Three lengthwise members carry the walking surface of a motion platform; 60 are built a year. Each fits between two cross members whose facing sides are 2,080 mm apart. The most heavily loaded one rests on joint pads centred 537 mm either side of its middle, and in the worst case the full 800 kg payload crowds on to one end. M6 screws through the deck plates and bench feet enter from above at −1,020, −240, −30, 30, 540 and 1,020 mm from the middle, with no access for nuts below. Depth counts directly against the height of the deck above its legs. The frame is welded and painted, and stands indoors.

With 7.85 kN at one end and the pad some 520 mm inboard, the member sees about 4.1 kN m. Depth is precious, so I lay an 80 × 60 mm box tube flat: 60 mm deep instead of 80.

A 6 mm wall does two jobs. It gives a modulus of 24,000 mm³ through a screw hole, which keeps the stress near 170 MPa in S235. It also offers an M6 screw one full diameter of thread, so the six holes are tapped straight into the top wall and need no nuts or inserts. With a 4 mm wall the stress would pass 200 MPa and the thread would be a third shorter.

The tube is sawn square at 2,080 mm. Once the frame is welded, the holes are drilled in one with those of the deck plates, then tapped.

The model, in FreeCAD:

```python
"""Deck joist."""

import FreeCAD as App
import Part
from FreeCAD import Vector

DECK_SCREW = 6
JOIST_TUBE = (80, 60, 6)  # wide, high, wall; laid flat behind the shallow edge; they carry the upper pads
HEADER_TUBE = (40, 60, 4)
HEADER_Y = 1060
SEAM_SCREW_Y = 30
HEADER_W = HEADER_TUBE[0]
BENCH_Y, BENCH_PITCH = -240, 780
BENCH_LEG_Y = [BENCH_Y + k * BENCH_PITCH for k in (-1, 0, 1)]
JOIST_SCREW_Y = sorted([*BENCH_LEG_Y, -SEAM_SCREW_Y, SEAM_SCREW_Y, -BENCH_LEG_Y[0]])
TUBE_CORNER = 1.5  # outside radius in walls, EN 10210


def rounded_bar(length, wide, high, radius):
    bar = Part.makeBox(length, wide, high, Vector(-length / 2, -wide / 2, -high / 2))
    long_edges = [e for e in bar.Edges if e.BoundBox.XLength > length / 2]
    return bar.makeFillet(radius, long_edges)


def box_tube(section, length, tapped, size):
    """A length of box tube along x, with the threads in its top wall."""
    wide, high, wall = section
    outside = rounded_bar(length, wide, high, TUBE_CORNER * wall)
    inside = rounded_bar(length, wide - 2 * wall, high - 2 * wall, (TUBE_CORNER - 1) * wall)
    part = outside.cut(inside)
    for x, y in tapped:
        part = part.cut(Part.makeCylinder(size / 2, wall + 2, Vector(x, y, high / 2 - wall - 1)))
    return part


result = box_tube(JOIST_TUBE, 2 * HEADER_Y - HEADER_W, [(y, 0) for y in JOIST_SCREW_Y], DECK_SCREW)
Part.show(result)
```
